The hopper of a tablet press hangs beside a round steel mast, 27 mm thick. We need the sleeve that joins its yoke to the mast. It must turn by hand, so that the hopper can be swung aside, and lock at any angle.

Heights count from the mast's top end. The yoke is a steel band, 50 mm high and 6 mm thick, that will be welded to the sleeve's side from 49 below to 1 above. A cap welded on the sleeve's end will rest on the mast and carry the weight. Full hopper and yoke weigh about 340 N and hang 272 mm to one side. The mast is clear for 150 mm below its top. One per machine, 60 a year.

A standard tube of 33.7 x 3.2 mm has a 27.3 mm bore, but only nominally: its wall may be 10% off, which alone moves the bore by 2 x 0.32 = 0.64 mm, and some lengths wouldn't go on the 27 mm mast. So the part is a sawn length of S235 tube of 33.7 x 4 mm, bored out to 27.3 mm so that it turns freely. This steel also welds well to yoke and cap.

The hopper's side load, 340 N x 0.272 m = 92 N m, tries to tip the sleeve. I make it 104 mm long, about twice the yoke's height, so the mast pushes back at the two ends with only about 0.9 kN. The 0.3 mm of play then lets the hopper sag by 0.3 x 272 / 104 = 0.8 mm, which nobody will notice.

One 6.6 mm hole goes through one wall, 25 mm from the lower end and below the yoke. An M6 screw, in a nut welded over the hole, presses on the mast to lock the angle.

The model, in CadQuery:

```python
"""Swivel tube.

It stands on z = 0, its lower end, 104 below the mast's top end; y points to the machine's back.
MAST_Z1, SWIVEL_Z and SWIVEL_SCREW_Z are heights above the floor.
"""

import cadquery as cq

CLEAR = {3: 3.4, 4: 4.5, 5: 5.5, 6: 6.6, 8: 9, 10: 11, 12: 13.5, 16: 17.5}
MAST_Z1 = 2136
SWIVEL_D = 33.7
SWIVEL_WALL = 3.2
SWIVEL_Z = 2032
SWIVEL_SCREW_Z = SWIVEL_Z + 25


part = (
    cq.Workplane("XY")
    .circle(SWIVEL_D / 2)
    .circle(SWIVEL_D / 2 - SWIVEL_WALL)
    .extrude(MAST_Z1 - SWIVEL_Z)
)

# The screw hole goes through the back wall only
screw_hole = (
    cq.Workplane("XZ", origin=(0, 0, SWIVEL_SCREW_Z - SWIVEL_Z))
    .circle(CLEAR[6] / 2)
    .extrude(-SWIVEL_D)
)

result = part.cut(screw_hole)
```
